A drive wheel hangs from its vehicle by this bracket, which reaches from one side over a 210 × 75 mm tyre and houses the gears; 1,500 a year, indoors. Heights are from the axle, stations along it from mid-tread: 140 up at station 0, a 62 mm bearing and four M8 on a 61 mm square bring 4,415 N; the fixed axle seats at station 49 with a 50 mm pilot and, on R40, M8 at 20, 160, −35, −90, −145° and a 6 mm pin at −7.5°. A countershaft 64 up has a 26 × 12 mm needle cup from station 45.8 and a 107.5 mm gear to 73.2; the cover shuts at 74 with M6 on R56 about the axle (0, 180, −60, −120°) and R62 about the countershaft (−4, 184, 58, 122°) plus 6 mm dowels (R62.5, 20, 160°), and a 158 mm seal ring faces the wheel.

The load acts at station 0 and the middle of wall and case sides lies near 57, so the wall bends under 4,415 N × 57 mm = 250 Nm. That calls for ductile iron. The L shape with a gear case is a job for sand casting.

Beside the countershaft the wall is only 7 mm thick, from station 50.5 to 57.5. The case's 14 mm sides, rising to station 74, stiffen it like flanges, and three 6 mm gussets brace the case below. The weakest place is there, where cover screws enter those sides: roughly 120 MPa.

The head's lip passes about 6 mm above the tyre. A core hollows it from below, leaving a 22 mm roof under the mounting face, deep enough for the 17 mm bearing seat and its shoulder. A thickened boss gives the needle cup its length in the thin wall. Cup seat and cover dowel holes are finished in one set-up, so that bracket and cover hold the countershaft in line.

The model, in CadQuery:

```python
"""Bracket. Its origin is on the axle at mid-tread: y is up, and z is the station, rising towards the cover."""

import math
import cadquery as cq

PRESS = 0.03
SHRINK = 0.09
CLEARANCE, SPOT_FACE = {3: 3.2, 4: 4.5, 5: 5.5, 6: 6.6, 8: 9}, {4: 8, 5: 11, 6: 12, 8: 16}
SEAL_BORE = 158
SEAL_SEAT_D = SEAL_BORE + SHRINK
CENTRES = 64
NEEDLE_BEARING = {"bore": 20, "outside": 26, "width": 12}
NEEDLE_SEAT_D = NEEDLE_BEARING["outside"] - PRESS  # the middle of R6
DRAFT, DIE_DRAFT = 1.1, 2
DISC_R, DISC_FROM, PARTING, DISC_TO, THROAT = 90, 50.5, 53.5, 57.5, 8
HEAD_TOP, HEAD_HALF, HEAD_END, HEAD_CORNER, HEAD_SKIRT = 140, 58, -44, 14, 91
HEAD_ARCH = 109  # 4 over the tyre
PAD_R, SHOULDER, WALL_TO, WALL_FOOT = 68, 128.5, 68.5, 68
FLANK = 90 - math.degrees(math.atan2(HEAD_HALF, HEAD_TOP) + math.acos(DISC_R / math.hypot(HEAD_HALF, HEAD_TOP)))
SWIVEL_D, SWIVEL_CHAMFER = 62, 1  # H7 seat of a 30206 taper roller bearing
SWIVEL_DEPTH, SWIVEL_THROUGH_D = 17, 54
VAULT_TOP, VAULT_WIDTH, VAULT_LENGTH, VAULT_AT = 118, 112, 76, 3  # cored out under the head
MOUNT_PITCH, MOUNT_TAP = 61, {"d": 8, "pitch": 1.25, "depth": 14, "drilled": 17.5}
CASE_LOW_R, CASE_HIGH_R, CASE_TOP, CASE_TO = 64, 70, 128, 74
CASE_WALL = 14
RIB_ANGLES, RIB_R, RIB_THICK, RIB_TO = (-35, -90, -145), 81, 6, 71
ROOT_BLEND, WALL_BLEND = 2, 3
PAD_AT, CARRIER_PAD_R, SEAL_RIB_AT, SEAL_RIB_BORE, NEEDLE_BOSS_R, THRUST_AT = 49, 60.5, 45.5, 148, 17, 58
PILOT_D = 50
CARRIER_SCREW_R, CARRIER_SCREW_ANGLES, CARRIER_SCREW_SEAT = 40, (20, -35, -90, -145, 160), 56
DOWEL_D = 6
DOWEL_DEPTH = 7.5
DOWEL_DRILLED = 8.5
DOWEL_GRIP_D = 5.98  # P7, where a dowel stays
CLOCK_ANGLE = -7.5
GREASE_WAY_D, GREASE_WAY_R, GREASE_WAY_ANGLES = 7, 67, (55, 125)
LOW_SCREW_R, LOW_SCREW_ANGLES, HIGH_SCREW_R, HIGH_SCREW_ANGLES = 56, (0, -60, -120, 180), 62, (-4, 58, 122, 184)
COVER_TAP = {"d": 6, "pitch": 1, "depth": 12, "drilled": 15}
COVER_DOWEL_R = 62.5
COVER_DOWEL_ANGLES = (20, 160)


def polar(radius, angle, up=0):
    return radius * math.cos(math.radians(angle)), up + radius * math.sin(math.radians(angle))


def lean(depth, angle=DIE_DRAFT):
    """What draft adds to a diameter over that depth."""
    return round(2 * depth * math.tan(math.radians(angle)), 1)


COVER_SCREWS = [polar(LOW_SCREW_R, a) for a in LOW_SCREW_ANGLES] + [polar(HIGH_SCREW_R, a, CENTRES) for a in HIGH_SCREW_ANGLES]
COVER_DOWELS = [polar(COVER_DOWEL_R, a, CENTRES) for a in COVER_DOWEL_ANGLES]
CARRIER_SCREWS = [polar(CARRIER_SCREW_R, a) for a in CARRIER_SCREW_ANGLES]
CLOCK_PIN = polar(CARRIER_SCREW_R, CLOCK_ANGLE)
GREASE_WAYS = [polar(GREASE_WAY_R, a) for a in GREASE_WAY_ANGLES]
MOUNT_HOLES = [(i * MOUNT_PITCH / 2, j * MOUNT_PITCH / 2) for i, j in ((1, 1), (-1, 1), (-1, -1), (1, -1))]


def turned(profile):
    """A body turned about the axle from points given as (diameter, station)."""
    return cq.Workplane("XZ").polyline([(d / 2, z) for d, z in profile]).close().revolve(360, (0, 0, 0), (0, 1, 0))


def facing(station, way=1):
    """A plane across the axle that looks towards the cover (1) or the wheel (-1)."""
    return cq.Workplane(cq.Plane((0, 0, station), (way, 0, 0), (0, 0, way)))


def at_each(face, places, tool):
    """The tool at each of the places on a face."""
    return face.pushPoints(places).eachpoint(lambda spot: tool.val().moved(spot), True)


def blind_hole(d, depth, core, drilled):
    """A countersunk hole that is d across to depth, and drilled on at the core size."""
    point = core / 2 / math.tan(math.radians(70))
    return turned([(0, 0), (d + 1, 0), (d, -0.5), (d, -depth), (core, -depth), (core, -drilled), (0, -drilled - point)])


def tapped_hole(d, pitch, depth, drilled):
    return blind_hole(d, depth, round(d - pitch + 0.01, 1), drilled)


def dowel_hole(d=DOWEL_D):
    return blind_hole(d, DOWEL_DEPTH, round(d) - 0.2, DOWEL_DRILLED)


def pear(low_r, high_r, top=None):
    """The gear case's outline: arcs about axle and countershaft, and their tangents."""
    slope = math.degrees(math.asin((high_r - low_r) / CENTRES))
    (x0, y0), (x1, y1) = polar(low_r, -slope), polar(high_r, -slope, CENTRES)
    outline = (
        cq.Sketch()
        .arc((-x0, y0), (0, -low_r), (x0, y0))
        .segment((x0, y0), (x1, y1))
        .arc((x1, y1), (0, CENTRES + high_r), (-x1, y1))
        .segment((-x1, y1), (-x0, y0))
        .assemble()
    )
    if top:
        outline = outline.push([(0, top + high_r / 2)]).rect(2 * high_r, high_r, mode="s").reset()
        outline = outline.vertices(">Y").fillet(8).reset()
    return outline


def edges_at(part, station):
    return part.edges().filter(lambda e: all(abs(e.positionAt(t).z - station) < 0.01 for t in (0, 0.5, 1)))


def seams(body, *parts):
    """The edges of a body where the parts it is joined from meet."""
    old = cq.Compound.makeCompound([e for part in parts for e in part.edges().vals()])
    return body.edges().filter(lambda e: cq.Vertex.makeVertex(*e.positionAt(0.5).toTuple()).distance(old) > 0.001)


def flank_x(y):
    """Half the bracket's width at height y: its flanks run from the head's top edge tangent to the disc."""
    return HEAD_HALF + (HEAD_TOP - y) * math.tan(math.radians(FLANK))


def shoulder_room():
    """What is missing round the top pad, whose end is an arc about the swivel axis."""
    rise = HEAD_TOP - SHOULDER
    points = [(PAD_R + 0.1 * rise, SHOULDER), (2 * PAD_R, SHOULDER), (2 * PAD_R, HEAD_TOP + rise), (PAD_R - 0.1 * rise, HEAD_TOP + rise)]
    profile = cq.Sketch().polygon(points + points[:1]).vertices("<Y").fillet(6).reset()
    return cq.Workplane("XY").placeSketch(profile).revolve(180, (0, 0, 0), (0, -1, 0))


def gusset():
    rib = (
        facing(DISC_TO - 1)
        .moveTo(CASE_LOW_R + 5, 0)
        .rect(2 * (RIB_R - CASE_LOW_R), RIB_THICK + 1)
        .extrude(RIB_TO + 2 - DISC_TO, taper=DIE_DRAFT)
    )
    low = (2 * RIB_R - CASE_LOW_R, 2 * DISC_TO - RIB_TO)
    high = (2 * CASE_LOW_R - RIB_R, 2 * RIB_TO - DISC_TO)
    rib = rib.cut(cq.Workplane("XZ").polyline([low, (low[0], high[1]), high]).close().extrude(2 * RIB_THICK, both=True))
    slope = rib.faces().filter(lambda f: f.normalAt().x > 0.3 and f.normalAt().z > 0.3)
    return slope.edges("not |Y").fillet(2)


def bracket_outline(way, top):
    """The disc, and the flanks that rise from it, at the parting."""
    foot_x, foot_y = polar(DISC_R, FLANK)
    return (
        facing(PARTING, way)
        .moveTo(-foot_x, foot_y)
        .threePointArc((0, -DISC_R), (foot_x, foot_y))
        .lineTo(flank_x(top), top)
        .lineTo(-flank_x(top), top)
        .close()
    )


def bracket_head(top):
    """The wheel's side of the parting: the head, arched over the tyre, and half the disc."""
    rise = HEAD_ARCH - HEAD_SKIRT
    arch_d = flank_x(HEAD_SKIRT) ** 2 / rise + rise
    wheel_room = turned([(0, DISC_FROM), (arch_d, DISC_FROM), (arch_d + lean(DISC_FROM - HEAD_END, DRAFT), HEAD_END - 1), (0, HEAD_END - 1)])
    wheel_room = edges_at(wheel_room, DISC_FROM).fillet(THROAT)
    wheel_room = wheel_room.rotate((0, 0, 0), (0, 0, 1), -90).translate((0, HEAD_ARCH - arch_d / 2, 0))

    head = bracket_outline(-1, top).extrude(PARTING - HEAD_END, taper=DRAFT).cut(wheel_room)
    head = edges_at(head, HEAD_END).filter(lambda e: abs(e.positionAt(0.5).x) > 1).fillet(HEAD_CORNER)
    head = edges_at(head, HEAD_END).filter(lambda e: e.geomType() != "LINE").fillet(2)

    # Pad for the carrier, rib for the wheel seal, boss for the needle bearing
    pad = facing(DISC_FROM, -1).circle(CARRIER_PAD_R).extrude(DISC_FROM - PAD_AT, taper=3)
    seal_rib = turned([(SEAL_RIB_BORE - 1, DISC_FROM), (SEAL_RIB_BORE, SEAL_RIB_AT), (SEAL_SEAT_D, SEAL_RIB_AT), (SEAL_SEAT_D, DISC_FROM)])
    boss_outline = cq.Sketch().push([(0, CENTRES)]).circle(NEEDLE_BOSS_R).reset().circle(SEAL_SEAT_D / 2 - 1, mode="i").clean()
    boss = facing(DISC_FROM, -1).placeSketch(boss_outline).extrude(DISC_FROM - SEAL_RIB_AT, taper=DIE_DRAFT)
    return head.union(pad).union(seal_rib).union(boss)


def bracket_case(top):
    """The cover's side of the parting: half the disc, the thick wall behind the head, the gear case and its gussets."""
    base = bracket_outline(1, top).extrude(DISC_TO - PARTING, taper=DRAFT)
    base = edges_at(base, DISC_TO).filter(lambda e: e.positionAt(0.5).y < HEAD_TOP).fillet(2.5)
    base = base.union(
        facing(DISC_TO)
        .placeSketch(pear(CASE_LOW_R + 0.3, CASE_HIGH_R + 0.3, CASE_TOP + 0.3))
        .extrude(CASE_TO - DISC_TO, taper=DRAFT)
    )

    side = [(CASE_LOW_R, WALL_FOOT - 16), (flank_x(WALL_FOOT), WALL_FOOT), (flank_x(top), top)]
    outline = cq.Sketch().polygon(side + [(-x, y) for x, y in side[::-1]] + side[:1]).vertices(">>Y[1]").fillet(8).reset()
    slab = facing(PARTING).placeSketch(outline).extrude(WALL_TO - PARTING, taper=DRAFT)
    slab = edges_at(slab, WALL_TO).filter(lambda e: abs(e.positionAt(0.5).x) > 1).fillet(4)
    wall = slab.union(base)
    wall = seams(wall, slab, base).filter(lambda e: e.positionAt(0.5).z > DISC_TO + WALL_BLEND).fillet(WALL_BLEND)

    blended = (
        edges_at(base, DISC_TO)
        .filter(lambda e: e.geomType() == "CIRCLE" and CASE_LOW_R < e.radius() < CASE_HIGH_R)
        .fillet(ROOT_BLEND)
    )
    rib = gusset().val()
    ribs = cq.Workplane().newObject([rib.moved(cq.Location((0, 0, 0), (0, 0, 1), a)) for a in RIB_ANGLES])
    case = blended.union(ribs)
    case = seams(case, blended, ribs).fillet(ROOT_BLEND)
    case = case.union(wall)

    gear_room = (
        facing(DISC_TO)
        .placeSketch(pear(CASE_LOW_R - CASE_WALL, CASE_HIGH_R - CASE_WALL))
        .extrude(2 * CASE_WALL, taper=-DIE_DRAFT)
    )
    case = case.cut(edges_at(gear_room, DISC_TO).fillet(2))
    # seat of the thrust washer
    case = case.union(facing(DISC_TO).moveTo(0, CENTRES).circle(NEEDLE_BOSS_R + 2).extrude(THRUST_AT - DISC_TO, taper=5))
    # boss behind the clocking pin
    return case.union(cq.Workplane(obj=cq.Solid.makeCone(DOWEL_D + 1, DOWEL_D, 3.5, cq.Vector(*CLOCK_PIN, DISC_TO), cq.Vector(0, 0, 1))))


def bracket_casting(top=HEAD_TOP + 20):
    """The L-shaped body as the sand forms it. Its head runs on up to top, where a core makes the pad."""
    return bracket_head(top).union(bracket_case(top))


def cored_head(casting):
    """The casting with what the core forms: the top pad on its shoulder, and the vault under the head."""
    vault = (
        cq.Workplane(cq.Plane((0, VAULT_TOP, VAULT_AT), (1, 0, 0), (0, -1, 0)))
        .placeSketch(cq.Sketch().rect(VAULT_WIDTH, VAULT_LENGTH).vertices().fillet(12).reset())
        .extrude(VAULT_TOP - HEAD_SKIRT, taper=-DIE_DRAFT)
        .faces(">Y")
        .edges()
        .fillet(5)
    )
    cored = casting.cut(cq.Workplane("XZ", origin=(0, HEAD_TOP, 0)).rect(400, 400).extrude(-40))
    cored = cored.cut(shoulder_room())
    cored = (
        cored.edges("%LINE")
        .filter(lambda e: abs(e.positionAt(0.5).y - SHOULDER) < 0.01 and abs(e.positionAt(0.5).x) > HEAD_HALF)
        .fillet(3)
    )
    return cored.cut(vault)


bracket = cored_head(bracket_casting())

# Mounting face
top = cq.Workplane(cq.Plane((0, HEAD_TOP, 0), (1, 0, 0), (0, 1, 0)))
swivel_seat = turned([(0, 0), (SWIVEL_D + 2 * SWIVEL_CHAMFER, 0), (SWIVEL_D, -SWIVEL_CHAMFER), (SWIVEL_D, -SWIVEL_DEPTH), (SWIVEL_THROUGH_D, -SWIVEL_DEPTH),
                      (SWIVEL_THROUGH_D, HEAD_SKIRT - HEAD_TOP), (0, HEAD_SKIRT - HEAD_TOP)])
bracket = bracket.cut(at_each(top, [(0, 0)], swivel_seat))
bracket = bracket.cut(at_each(top, MOUNT_HOLES, tapped_hole(**MOUNT_TAP)))

# Cover face
bracket = bracket.cut(at_each(facing(CASE_TO), COVER_SCREWS, tapped_hole(**COVER_TAP)))
bracket = bracket.cut(at_each(facing(CASE_TO), COVER_DOWELS, dowel_hole(DOWEL_GRIP_D)))

# Through the wall
pilot = turned([(0, 0), (PILOT_D + 1, 0), (PILOT_D, -0.5), (PILOT_D, -CASE_WALL), (0, -CASE_WALL)])
needle_seat = turned([(0, 0), (NEEDLE_SEAT_D + 1, 0), (NEEDLE_SEAT_D, -0.5), (NEEDLE_SEAT_D, -CASE_WALL), (0, -CASE_WALL)])
bracket = bracket.cut(at_each(facing(PAD_AT, -1), [(0, 0)], pilot))
bracket = bracket.cut(at_each(facing(SEAL_RIB_AT, -1), [(0, CENTRES)], needle_seat))
bracket = bracket.cut(at_each(facing(PAD_AT, -1), [(-CLOCK_PIN[0], CLOCK_PIN[1])], dowel_hole(DOWEL_GRIP_D)))
bracket = (
    bracket.copyWorkplane(facing(DISC_TO))
    .pushPoints(CARRIER_SCREWS)
    .cboreHole(CLEARANCE[8], SPOT_FACE[8], DISC_TO - CARRIER_SCREW_SEAT, CASE_WALL)
    .pushPoints(GREASE_WAYS)
    .hole(GREASE_WAY_D, CASE_WALL)
)
bracket = (
    edges_at(bracket, SEAL_RIB_AT)
    .filter(lambda e: e.geomType() == "CIRCLE" and abs(2 * e.radius() - SEAL_SEAT_D) < 0.01)
    .chamfer(0.5)
)

result = bracket
```
